In a coil winder, fine enamelled wire is drawn tight by sliding it between a polished plate and a felt pad. This part backs the felt.

The felt is 62 × 55 and 5 thick, and is glued to one face. On the other face sits a round steel joint, 14 across, with an M3 thread in its end. It lies on the felt's long centre line, 13 from the middle. A hand-set rod pushes lightly on that joint, and the pad may tilt to find its own seat.

The wire crosses the felt's edges all day at up to 1,000 turns a minute, so it must never touch metal there, and nothing may stand up under the felt. No coating that can flake onto the wire, please. 150 a year.

Enamel is scratched by edges, so the plate stays smaller than its felt: 58 × 49, which leaves 2 mm of felt on two sides and 3 on the others. Its corners are rounded at 4.

The joint's screw has to come through from the felt's side, and its head must not press into the pad. A countersunk M3 head needs a cone about 1.7 deep. In 3 mm plate that leaves 1.3 mm of metal under it, which is why I don't go thinner.

304 stainless needs no coating, so nothing can flake. The outline is laser-cut and the screw hole drilled and countersunk afterwards. It lies 13 off the middle, where the joint is. There are also two plain 2.5 holes on the plate's short centre line, 14.5 either side of the middle.

The model, in OpenSCAD:

```openscad
// Pad plate. The origin is on the axis of the joint's screw, and the middle of plate and felt is at x = 13.
// The felt is glued to the face at z = 0, and the joint sits on the face at z = 3.

$fn = 96;

CLEAR = 3.4;  // M3, ISO 273
PAD_SIZE = [60, 52];
PAD_SHIFT = 13;
PAD_T = 3;
PAD_HOLE = 2.5;
PAD_HOLES = [[PAD_SHIFT, -14.5], [PAD_SHIFT, 14.5]];
PAD_R = 4;
eps = 0.01;

module rounded_rectangle(size, r) {
    offset(r = r)
        square([size[0] - 2 * r, size[1] - 2 * r], center = true);
}

module bore(d, z0, z1, places = [[0, 0]]) {
    for (p = places)
        translate([p[0], p[1], z0 - eps])
            cylinder(d = d, h = z1 - z0 + 2 * eps);
}

// For ISO 10642 screws; opens at z = 0 and narrows upwards at 90 degrees.
module countersink(d) {
    r = 1.12 * d;
    translate([0, 0, -eps])
        cylinder(r1 = r + eps, r2 = 0, h = r + eps);
    bore(CLEAR, 0, PAD_T);
}

difference() {
    translate([PAD_SHIFT, 0, 0])
        linear_extrude(height = PAD_T)
            rounded_rectangle([PAD_SIZE[0] - 2, PAD_SIZE[1] - 3], PAD_R);
    bore(PAD_HOLE, 0, PAD_T, PAD_HOLES);
    countersink(3);
}
```
